Drone arms fold on an M8 bolt, and the aluminium eye at the arm's root needs a bearing surface. The eye is bored 11.00 mm and is 40 mm high. It swings between two cast cheeks 40.3 mm apart, which carry the bolt. Datum is the middle of the eye's height.

The arm is folded by hand, a few times a day. In flight it is locked, yet the bolt still takes about 60 N m of tilting moment at full thrust. The painted castings shouldn't rub on each other. Dust, rain and pesticide reach the joint, and nobody will grease it. 8,000 a year.

Slow swinging, high pressure and no grease point to phosphor bronze. A plastic liner would run dry as well, but it would creep under the moment and loosen the hinge.

The moment presses hardest at the bush's two ends: 6 × 60,000 / (8 × 40²) = 28 MPa, which is easy for bronze.

I turn it 11.02 mm outside for a light press into the eye, with a 0.3 mm chamfer to start it. The bore is 8.05 mm, a close fit on the bolt, since play here is multiplied along the arm. The length is 40.2 mm. The bush stands 0.1 mm proud of the eye at each end, so bronze rubs on the cheeks and the painted faces stay clear. That leaves 0.1 mm of end play.

CAD program (build123d, mm):

```python
"""Pivot bush. z = 0 is its plain end, 20.1 mm below the middle of the eye's height; the chamfered end is up."""

import math
from build123d import *

PIVOT_BORE = 8.05
BUSH_D = 11
BUSH_LENGTH = 40.2
Z = Vector(0, 0, 1)


def polygon(points, mode=Mode.ADD):
    clockwise = sum(a[0] * b[1] - a[1] * b[0] for a, b in zip(points, [*points[1:], points[0]])) < 0
    Polygon(*(points[::-1] if clockwise else points), align=None, mode=mode)


def turned(profile, at=(0, 0, 0), along=Z, mode=Mode.ADD):
    """A profile of (radius, height), revolved."""
    with BuildPart() as feature:
        with BuildSketch(Plane.XZ):
            polygon(profile)
        revolve(axis=Axis.Z)
    add(Plane(Vector(at), z_dir=along).location * feature.part, mode=mode)


def bush(d, bore, length, lead=0.3, angle=45):
    with BuildPart() as piece:
        turned([(bore / 2, 0), (d / 2, 0), (d / 2, length - lead / math.tan(math.radians(angle))), (d / 2 - lead, length), (bore / 2, length)])
    return piece.part


PIVOT_BUSH = (BUSH_D + 0.02, PIVOT_BORE, BUSH_LENGTH)

result = bush(*PIVOT_BUSH)
```
